In the joint drives of a powered leg brace, this ring joins the motor to the block that holds the ball screw's bearings, and clamps their outer rings. The block has a 26 H7 bore; the rings end 2 mm below its face. Four M4 threads lie in that face at ±14 and ±12.5 mm from the axis. A lock nut, 18.5 mm over its corners, turns in the middle up to 3 mm above the face. The motor's tubular housing, bored 50.05 mm, comes down over this ring to 0.4 mm above the face; inside it a step sits 8.5 mm up, and its three M3 screws enter radially 4.7 mm up, at angles still free. The screw pushes the rings toward the motor with up to 3.4 kN, and the motor reacts with 2.4 N m. Four drives to a machine make 400 a year.

Bearing bore and motor must share one axis, so pilot and rim are turned in one set-up, in 6061.

The pilot is 25.96 mm across and reaches 2 mm into the bore, onto the outer rings. The flange itself stays 0.4 mm off the block's face. If it touched there first, the rings would be loose. Four M4 screws pull it down and share the 3.4 kN, 850 N each. Their heads are sunk 4 mm, flush with the top at 8.5 mm, where the housing's step lands.

The 22 mm bore clears the lock nut's corners by nearly 2 mm. The rim is 50 mm across and centres the housing. Its three radial M3 threads stand at 0, 110 and 250°. Even spacing would leave only 0.6 mm between two of them and the sunk screw heads; this leaves over 3 mm, and the housing fits one way round only.

The model, in FreeCAD:

```python
"""Motor flange."""

import FreeCAD as App
import Part
from FreeCAD import Vector

METRIC = {3: (0.5, 3.4, 5.5, 2.5), 4: (0.7, 4.5, 7, 3), 5: (0.8, 5.5, 8.5, 4), 6: (1, 6.6, 10, 5), 8: (1.25, 9, 13, 6), 10: (1.5, 11, 16, 8)}
BEARING_NIP = 0.4
MOTOR_BOLTS = [(x, y) for x in (-14, 14) for y in (-12.5, 12.5)]
STATOR_D = 50
FLANGE_H, FOOT_SCREW_Z, FOOT_SCREWS = 8.5, 4.7, (0, 110, 250)
X = Vector(1, 0, 0)
Z = Vector(0, 0, 1)


def turned(*profile):
    """Revolves (radius, z) corners about Z."""
    points = [Vector(r, 0, z) for r, z in profile]
    face = Part.Face(Part.makePolygon(points + points[:1]))
    return face.revolve(Vector(0, 0, 0), Z, 360)


def facing(point, way):
    """The place of a hole's mouth: way points out of the work."""
    return point, way


def on_top(spots, z):
    return [facing(Vector(x, y, z), Z) for x, y in spots]


def drilled(shape, mouths, diameter, depth):
    """Holes, from their mouths into the work."""
    return shape.cut([Part.makeCylinder(diameter / 2, depth, point, -way) for point, way in mouths])


def tapped(shape, mouths, size, depth):
    """Blind threads: the tap drill goes three pitches further."""
    shape = drilled(shape, mouths, size, depth)
    return drilled(shape, mouths, size - METRIC[size][0], depth + 3 * METRIC[size][0])


MOTOR_FLANGE = [(11, -2), (12.6, -2), (12.98, -1.6), (12.98, BEARING_NIP), (STATOR_D / 2, BEARING_NIP), (STATOR_D / 2, FLANGE_H - 0.5), (STATOR_D / 2 - 0.5, FLANGE_H), (11, FLANGE_H)]

flange = turned(*MOTOR_FLANGE)
flange = drilled(flange, on_top(MOTOR_BOLTS, FLANGE_H), 4.5, FLANGE_H)
flange = drilled(flange, on_top(MOTOR_BOLTS, FLANGE_H), 7.5, 4)
turns = [App.Rotation(Z, a) for a in FOOT_SCREWS]
flange = tapped(flange, [facing(t.multVec(Vector(STATOR_D / 2, 0, FOOT_SCREW_Z)), t.multVec(X)) for t in turns], 3, 7)

result = flange.removeSplitter()
Part.show(result)
```
